The shaft joins an electric motor's rotor to a pump impeller in oil above it. Heights are from its lower end.

- Lower bearing: bore 15 mm, 0 to 9.
- Rotor: bore 20 mm, 21 to 76, pressed on from below.
- Upper bearing: bore 17 mm, 93 to 105, fitted from above and fixed both ways; it takes up to 865 N of downward thrust.
- Lip seal for 16 mm, 109.5 to 116.5, with oil above it.
- Impeller stack: a 4 mm spacer from 130, then a 25 mm hub, both bored 12 mm. A 4 × 4 × 16 key drives the hub; a washer and an M10 locknut clamp it at 20 N·m.
- Torque 0.8 N·m, 2 N·m at peak, at 2,770 rpm either way.
- The upper bearing must not scratch the seal's track.
- 1,500 a year.

Steps that shrink from a collar toward both ends let each piece slide to its place, so the shaft is turned from C45 bar and its seats are ground.

The rotor is pressed up to a 24 mm collar. The upper bearing sits between a 22 mm shoulder and a circlip groove. The seal's track is 16 mm, 1 mm smaller than the bearing's seat, so the bearing passes without touching it. The track is induction hardened against wear by the lip.

The nut decides the strength. At 20 N·m an M10 thread pulls with about 10 kN, and the thread relief of 7.8 mm carries 10,000 / 47.8 = 210 MPa. While the nut is tightened, about half its torque also twists the relief: 16 × 10,000 / (π × 7.8³) = 107 MPa of shear, and √(210² + 3 × 107²) = 280 MPa together. Normalised C45 bar of this size yields at about 305 MPa, which leaves only 9% to spare. An oily thread can raise the pull by a quarter at the same torque, and √(262² + 3 × 107²) = 321 MPa would stretch the relief. The bar is therefore bought quenched and tempered: it yields at about 430 MPa, a third above even that. The relief lies inside the hub, so the nut can clamp the hub before it runs out of thread. The keyway is 2.5 mm deep. At the 2 N·m peak the key sees only 2,000 / 6 = 333 N.

The part in FreeCAD (millimetres):

```python
"""Motor shaft."""

import FreeCAD as App
import Part
from FreeCAD import Vector

LEAD_IN = 0.5
MOTOR_FACE = 117
STACK = 55
STATOR_Z = 56
LOWER_BEARING, UPPER_BEARING = (15, 32, 9), (17, 40, 12)  # 6002 and 6203
SHAFT_Z = 35
FLANGE_Z = MOTOR_FACE
BEARING_Z = 11
SHAFT_SEAL = (16, 30, 7)
RECESS_Z = 35
CLIP_17 = (16.2, 1.1, 1)
RING_Z = FLANGE_Z + RECESS_Z
RING_FLOOR = 19
IMPELLER_L = 25
IMPELLER_BORE = 12
SPACER_T = 4
VANE_START = 3
VANE_GAP = 1
IMPELLER_Z = RING_Z + RING_FLOOR + VANE_GAP - VANE_START
LOWER_JOURNAL_D, UPPER_JOURNAL_D = LOWER_BEARING[0] + 0.01, UPPER_BEARING[0] + 0.01
TRACK_D = SHAFT_SEAL[0]  # the bearing and its circlip pass over the seal's track without touching it
ROTOR_SEAT_D, SHAFT_COLLAR_D, SHAFT_COLLAR_L, ABUTMENT_D = 20.04, 24, 4, 22
ROTOR_TOP = STATOR_Z + STACK - SHAFT_Z
UPPER_JOURNAL = FLANGE_Z + BEARING_Z - SHAFT_Z
SHAFT_GROOVE_Z = UPPER_JOURNAL + UPPER_BEARING[2]
TRACK_Z = SHAFT_GROOVE_Z + 3.5
IMPELLER_SEAT = IMPELLER_Z - SPACER_T - SHAFT_Z
SHAFT_THREAD_D, SHAFT_RELIEF_D, SHAFT_THREAD_START = 10, 7.8, IMPELLER_SEAT + SPACER_T + IMPELLER_L - 4  # the relief lies inside the hub
SHAFT_L = SHAFT_THREAD_START + 20
KEY_W = 4
KEY_L = 16
KEY_SHAFT_DEPTH = 2.5
KEY_Z = (IMPELLER_SEAT + SPACER_T + SHAFT_THREAD_START) / 2
SLIP = 0.02
RELIEF_W = 3.15


def half_section(*points):
    """A polygon of (radius, z) to be revolved about Z."""
    corners = [Vector(r, 0, z) for r, z in points]
    return Part.Face(Part.makePolygon(corners + corners[:1]))


def shaft_outline():
    lower_r, upper_r, track_r, seat_r, collar_r = LOWER_JOURNAL_D / 2, UPPER_JOURNAL_D / 2, TRACK_D / 2, ROTOR_SEAT_D / 2, SHAFT_COLLAR_D / 2
    hub_r, thread_r, collar_top, relief_end = (IMPELLER_BORE - SLIP) / 2, SHAFT_THREAD_D / 2, ROTOR_TOP + SHAFT_COLLAR_L, SHAFT_THREAD_START + RELIEF_W
    return [(lower_r - LEAD_IN, 0), (lower_r, LEAD_IN), (lower_r, LOWER_BEARING[2]), (seat_r - LEAD_IN, LOWER_BEARING[2]), (seat_r, LOWER_BEARING[2] + 2),
            (seat_r, ROTOR_TOP), (collar_r, ROTOR_TOP),
            (collar_r, collar_top), (ABUTMENT_D / 2, collar_top), (ABUTMENT_D / 2, UPPER_JOURNAL), (upper_r, UPPER_JOURNAL), (upper_r, SHAFT_GROOVE_Z),
            (CLIP_17[0] / 2, SHAFT_GROOVE_Z), (CLIP_17[0] / 2, SHAFT_GROOVE_Z + CLIP_17[1]), (upper_r, SHAFT_GROOVE_Z + CLIP_17[1]),
            (upper_r, TRACK_Z - 1), (track_r, TRACK_Z), (track_r, IMPELLER_SEAT - 1.5), (track_r - LEAD_IN, IMPELLER_SEAT), (hub_r, IMPELLER_SEAT),
            (hub_r, SHAFT_THREAD_START - LEAD_IN), (hub_r - LEAD_IN, SHAFT_THREAD_START),
            (SHAFT_RELIEF_D / 2, SHAFT_THREAD_START), (SHAFT_RELIEF_D / 2, relief_end), (thread_r, relief_end), (thread_r, SHAFT_L - 1), (thread_r - 1, SHAFT_L)]


shaft = half_section((0, 0), *shaft_outline(), (0, SHAFT_L)).revolve(Vector(0, 0, 0), Vector(0, 0, 1), 360)

key_x = IMPELLER_BORE / 2 - KEY_SHAFT_DEPTH
key_r = KEY_W / 2
key_low, key_high = KEY_Z - KEY_L / 2 + key_r, KEY_Z + KEY_L / 2 - key_r
a, b = Vector(key_x, key_r, key_low), Vector(key_x, key_r, key_high)
c, d = Vector(key_x, -key_r, key_high), Vector(key_x, -key_r, key_low)
keyway = Part.Wire([
    Part.LineSegment(a, b).toShape(),
    Part.Arc(b, Vector(key_x, 0, key_high + key_r), c).toShape(),
    Part.LineSegment(c, d).toShape(),
    Part.Arc(d, Vector(key_x, 0, key_low - key_r), a).toShape(),
])
shaft = shaft.cut(Part.Face(keyway).extrude(Vector(KEY_W, 0, 0)))

result = shaft
Part.show(result)
```
